Design the lower leg of a small six-legged robot; it carries its own ankle servo and ends in the foot. Datum: ankle axis, x outward, y toward the servo's output, z up, leg hanging down.
- Servo: body 12 mm wide, from z = 6.1 to -16.7. Tabs bear at y = 4, with 2 x 10 mm self-tapping screws at x = 0, z = 8.8 and -19.4. A cap is already glued to its base when it is fitted.
- Foot: ground contact 75 mm below the axis and within 3 mm of it in x. The table is at z = -75.9 when the robot lies folded.
- Folded, the hip link's face stands at x = -2.1 below z = -29.
- Foot load 2.6 N; up to 0.34 N m at the ankle when the leg is held.
- Smooth floors, 60 a year.

The cap on the servo rules out a closed window. The leg is open on its inner side, the servo slides in, and two screws hold its tabs above and below. That leaves one wall beside it, 3.6 mm wide and 9.3 mm thick. If it alone carried the full 0.34 N m, it would see about 18 MPa. PLA takes that along its layers but much less across them, so the leg is printed on its back, with every layer running from head to toe.

Below the servo the inner edge lies at x = -1.2, which passes the folded hip link with 0.9 mm to spare. The blade tapers to a toe of 3.2 mm radius, centred 2 mm outside the axis, so that it rolls on the floor as the leg tilts.

A long slot, crossed by five ribs, takes material out of the blade where stress is low. Nine teeth run down the outer edge.

The model, in CadQuery:

```python
"""Lower leg right."""

from math import cos, radians, sin
import cadquery as cq

PILOT = 1.5
SERVO_WIDTH = 12.0
SERVO_NOSE = 6.1
SERVO_TAIL = 16.7
SERVO_HOLES = (8.8, -19.4)
WINDOW_GAP = 0.2  # round a servo in its window
SEAT = 4.0
SHIN, SHIN_THICK, SHIN_HEAD, SHIN_INNER, SHIN_OUTER, TOE = 75.0, 9.3, 11.8, -1.2, 9.8, 3.2
TOOTH_PITCH, TOOTH_TIPS = 7.3, (14.4, 15.5, 16.0, 16.0, 15.8, 15.4, 14.6, 13.0, 10.2)


def side_view(y):
    """Sketch plane with x and z as drawn; an extrusion runs toward -y."""
    return cq.Workplane("XZ", origin=(0, y, 0))


def make_lower_leg_right():
    back, toe = SEAT - SHIN_THICK, (SHIN_INNER + TOE, TOE - SHIN)
    window_top, window_bottom, window_side = SERVO_NOSE + WINDOW_GAP, -SERVO_TAIL - WINDOW_GAP, SERVO_WIDTH / 2 + WINDOW_GAP
    corner = 2.5
    leg = (
        side_view(SEAT)
        .moveTo(-5 + corner, SHIN_HEAD)
        .lineTo(SHIN_OUTER - corner, SHIN_HEAD)
        .tangentArcPoint((SHIN_OUTER, SHIN_HEAD - corner), relative=False)
        .lineTo(SHIN_OUTER, -40)
        .tangentArcPoint((toe[0] + TOE * cos(radians(17)), toe[1] - TOE * sin(radians(17))), relative=False)
        .threePointArc((toe[0], -SHIN), (SHIN_INNER, toe[1]))
        .lineTo(SHIN_INNER, -24)
        .lineTo(-3.2, -21.4)
        .lineTo(-3.2, window_bottom)
        .lineTo(window_side, window_bottom)
        .lineTo(window_side, window_top)
        .lineTo(-5, window_top)
        .lineTo(-5, SHIN_HEAD - corner)
        .tangentArcPoint((-5 + corner, SHIN_HEAD), relative=False)
        .close()
        .extrude(SHIN_THICK)
    )
    leg = leg.faces(">Y").edges().fillet(0.9)
    leg = leg.faces("<Y").edges().chamfer(0.4)

    # Teeth along the back of the outer edge
    for k, tip in enumerate(TOOTH_TIPS):
        z, root = -2 - k * TOOTH_PITCH, SHIN_OUTER - (1.2 if k < 7 else 2.8)
        tooth = (
            cq.Workplane("YZ", origin=(root, 0, 0))
            .polyline([(back, z - 4.4), (back + 2.4, z - 4.4), (back + 3.3, z + 2.7), (back, z + 2.7)])
            .close()
            .workplane(offset=tip - root)
            .polyline([(back, z - 0.6), (back + 1.6, z - 0.6), (back + 1.8, z + 0.6), (back, z + 0.6)])
            .close()
            .loft()
        )
        leg = leg.union(tooth)

    # A long slot, crossed by ribs
    slot = (
        side_view(SEAT)
        .moveTo(2.2, -68)
        .lineTo(2.2, -25)
        .lineTo(6.8, -25)
        .lineTo(6.8, -42)
        .tangentArcPoint((3.2, -68), relative=False)
        .close()
        .extrude(SHIN_THICK)
    )
    leg = leg.cut(slot)
    ribs = (
        side_view(SEAT - 1.2)
        .pushPoints([((1.5 + 7) / 2, -32 - k * TOOTH_PITCH) for k in range(5)])
        .rect(7 - 1.5, 1.4)
        .extrude(SEAT - 1.2 - back)
    )
    leg = leg.union(ribs)

    pilots = side_view(SEAT).pushPoints([(0, z) for z in SERVO_HOLES]).circle(PILOT / 2).extrude(SHIN_THICK)
    return leg.cut(pilots)


result = make_lower_leg_right()
```
